- Seals the open foot of an air duct against a flat chassis floor in a robot vacuum.
- Gap between foot and floor: 1 mm.
- The foot is a 2 mm wall. Datum: the robot's centre, x left, y rearward. Its outside follows two joined shapes with 3 mm corners: a rectangle, x -68 to 36 and y 95.75 to 118; and a polygon through (-60, 95.75), (-60, 118), (-92, 118), (-124, 98), (-124, 60), (-78, 60), (-72, 95.75).
- Air must pass freely between the two shapes.
- Behind the foot stands the chassis' rear wall, at y 118.4: 0.4 mm away.
- Suction inside: up to 8,000 Pa. Filtered air at room temperature.
- It is fixed to the duct before assembly.
- 300,000 pieces yearly.

Moulded plastic over a length of 160 mm is never quite flat, so I want a soft seal that fills small errors at a light squeeze. Foam sheet of 1.5 mm, pressed to 1 mm, gives a third of its thickness and needs little force from the duct's screws. The foam must be soft and closed-cell: open cells let air through at so light a squeeze.

The ring is cut in one piece on a steel-rule die, so it has no joints to leak.

The wall above it is only 2 mm wide. I make the strip 3 mm: 0.2 beyond the wall outside and 0.8 inside. Foam lies under the full wall as long as the gluing is true to 0.2 mm. With an error of 0.5 mm, 1.7 mm of the wall's 2 mm still stands on foam, which is enough to seal. Most of the extra goes inside, where there is room. Outside, the chassis' rear wall is close: foam glued more than 0.2 mm too far back touches it, and gives way.

Where the two shapes meet, their openings overlap, so no strip crosses the air's way.

CAD program (FreeCAD, mm):

```python
"""Duct gasket."""

import FreeCAD as App
import Part
from FreeCAD import Vector

THIN = 2
FOAM_T = 1.5
DUCT_Y = 95.75
PLENUM_X = (-68, 36)


def outline(points, r, grow):
    """A polygon, moved out by grow, with rounded corners."""
    points = [Vector(x, y, 0) for x, y in points]  # counterclockwise
    corners = []
    for i, p in enumerate(points):
        before = (p - points[i - 1]).normalize().cross(Vector(0, 0, 1))
        after = (points[(i + 1) % len(points)] - p).normalize().cross(Vector(0, 0, 1))
        corners.append(p + (before + after) * (grow / (1 + before.dot(after))))
    return Part.Face(Part.makePolygon(corners + corners[:1])), r


def prism(outlines, height):
    """Extrudes the outlines up from z = 0, rounds their corners and joins them."""
    solids = []
    for face, r in outlines:
        solid = face.extrude(Vector(0, 0, height))
        upright = [e for e in solid.Edges if e.BoundBox.ZLength > height / 2]
        solids.append(solid.makeFillet(r, upright))
    return solids[0].fuse(solids[1:]).removeSplitter()


LOW_DUCT = [(PLENUM_X[0] + 8, DUCT_Y), (PLENUM_X[0] + 8, 118), (-92, 118), (-124, 98), (-124, 60), (-78, 60), (-72, DUCT_Y)]
PLENUM = [(PLENUM_X[0], DUCT_Y), (PLENUM_X[1], DUCT_Y), (PLENUM_X[1], 118), (PLENUM_X[0], 118)]

part = prism([outline(PLENUM, 3.2, 0.2), outline(LOW_DUCT, 3.2, 0.2)], FOAM_T)
opening = prism([outline(PLENUM, 1, -THIN - 0.8), outline(LOW_DUCT, 1, -THIN - 0.8)], FOAM_T)

result = part.cut(opening).removeSplitter()
Part.show(result)
```
